Four small plastic rollers guide the rim of a hand-turned steering ring, and each needs a fixed pin to turn on. The pin stands between two parallel plates, 37.2 mm apart, and an M5 countersunk screw passes through it from the lower plate into the upper one. The lower plate is aluminium 5052-H32. The roller rests on the lower plate, is 20.5 mm long and has a 9 mm bore. Belt pull and a push on the ring can put 550 N on one roller, at its mid-height. The pins must also allow the ring's play and the belt's tension to be set at assembly, by a few tenths of a millimetre. Production takes 320 a year; the pins run dry and indoors.

The pin also has to be the spacer between the plates, so it is a sleeve 37.2 mm long that the screw clamps end to end.

Its bore is 5.8 mm on a 5 mm screw. Before the screw is tightened, the post can be shifted 0.4 mm any way, which sets belt tension and play without an eccentric.

The lower 20.7 mm is 8.9 mm across and carries the roller with 0.1 mm of play. Above that the post steps up to 13 mm, and the shoulder keeps the roller down with 0.2 mm of end play. The thicker part also gives a broad seat under the upper plate.

The wall at the journal is 1.55 mm. Taken as a beam between the plates, it sees 550 × 10.2 × 27/37.2 = 4.1 N m, or about 72 MPa. The screw's clamp comes on top: 3.7 kN over 35.8 mm² adds 103 MPa, which makes 175 MPa. Type 303 stainless bar yields at about 240 MPa, so it carries that. It also turns cleanly and gives the dry plastic roller a surface that won't rust.

The post's foot sets the size of the bore. Only friction holds the post where it was set, and its lower end takes 550 × 27/37.2 = 399 N. At a friction of 0.15 that asks for 2.7 kN of clamp. The screw is tightened to about 5 N m, which gives the 3.7 kN, but a screw tightened by torque scatters by about a quarter either way, from 2.8 to 4.6 kN. With a 6.5 mm bore and a 0.4 mm chamfer, the foot would have 18.4 mm² and sink into the lower plate from 3.5 kN, at 193 MPa. With 5.8 mm and 0.2 mm it has 30.3 mm². Shifted all the way, it still has 29.2 mm² beside the plate's 5.5 mm screw hole, and bears 5.6 kN.

The model, in FreeCAD:

```python
"""Roller post. It can be shifted on its screw: two posts set the belt's tension, and two take up the ring's play."""

import FreeCAD as App
import Part
from FreeCAD import Vector

TANK_Z1 = 1258
CARRIER_Z = 1216
CARRIER_T = 4.76
RING_RIB_Z = 1231


def half_section(points):
    """The half section of a turned piece through corners (r, z); a third number chamfers that corner."""
    corners = []
    for before, p, after in zip([points[-1], *points], points, [*points[1:], points[0]]):
        here = Vector(p[0], 0, p[1])
        if len(p) > 2:
            for q in (before, after):
                corners.append(here + (Vector(q[0], 0, q[1]) - here).normalize() * p[2])
        else:
            corners.append(here)
    return Part.Face(Part.makePolygon([*corners, corners[0]]))


CARRIER_TOP = CARRIER_Z + CARRIER_T
RING_ROLLER_H, POST_BORE = 2 * (RING_RIB_Z - CARRIER_TOP), 5.8
FOOT_EDGE = 0.2  # small, like the bore, so that the foot doesn't sink into the carrier plate

step, length = RING_ROLLER_H + 0.2, TANK_Z1 - CARRIER_TOP
post = half_section([(POST_BORE / 2, 0), (4.45, 0, FOOT_EDGE), (4.45, step), (6.5, step), (6.5, length, 0.4), (POST_BORE / 2, length)])

result = post.revolve(Vector(0, 0, 0), Vector(0, 0, 1), 360)
Part.show(result)
```
